Background: the catch tray of a pool skimmer has an open floor, and this part makes it a sieve.

From the middle of the floor, in mm:

- The floor has 4 x 3 openings, each 58 x 54, with bars 10 wide between them. A grid with the same openings clamps the sieve from above.
- Six 2.9 mm screws pass through at x 0 and ±136, y ±96.
- Tray walls: x ±142.1, y −102.8 and 104.
- Hold grit of 0.5 and up, yet let water through freely while a slow paddle pushes it.
- Up to 25 N of wet leaves when the tray is lifted out. Owners rinse it with a hose.
- Chlorine, salt and sun, 0 to 54 °C.
- One per machine, 10,000 machines a year.

Woven nylon cloth gives far more open area than holes moulded in a floor, and it rinses clean. Chlorine ages nylon, but with the six screws out the sheet can be replaced. At 70 threads an inch the pitch is 25.4 / 70 = 0.36 mm, so 0.5 mm grit stays in.

The load is light: 25 N over twelve openings is about 2 N each, and the bars support the cloth every 58 mm or less. Cloth 0.3 mm thick is enough.

It is cut flat from the roll on a steel-rule die, 283 x 203 mm. That reaches 5.5 mm past the screw lines, so the clamped edge runs right round, and it stays 0.6 mm clear of the side walls, so it lies flat. The six holes are 3.5 mm, which lets the screws pass without catching and winding up threads. The outline and holes are symmetric, so it cannot be fitted the wrong way round.

CAD program (CadQuery, mm):

```python
"""Filter mesh. The middle of the floor lies at x = 0, y = 50; z = 0 is the cloth's underside."""

import cadquery as cq

TRAY_YS = (-56, 156, 160, 243)
TRAY_GRID, TRAY_CELL, TRAY_BAR = (4, 3), (58, 54), 10
MESH_T = 0.3
MESH_MARGIN = 5.5
MESH_HOLE = 3.5

middle, pitch = (TRAY_YS[0] + TRAY_YS[1]) / 2, [c + TRAY_BAR for c in TRAY_CELL]

# the screws that hold the retainer: three along x, two along y
screw_dx = TRAY_GRID[0] / 2 * pitch[0]
screw_dy = TRAY_GRID[1] * pitch[1]


def make_filter_mesh():
    # nylon cloth of 70 threads an inch, drawn as a plain sheet
    return (
        cq.Workplane("XY", origin=(0, middle, 0))
        .rect(2 * screw_dx + 2 * MESH_MARGIN, screw_dy + 2 * MESH_MARGIN)
        .extrude(MESH_T)
        .edges("|Z")
        .fillet(3)
        .faces(">Z")
        .workplane(origin=(0, middle, MESH_T))
        .rarray(screw_dx, screw_dy, 3, 2)
        .hole(MESH_HOLE)
    )


result = make_filter_mesh()
```
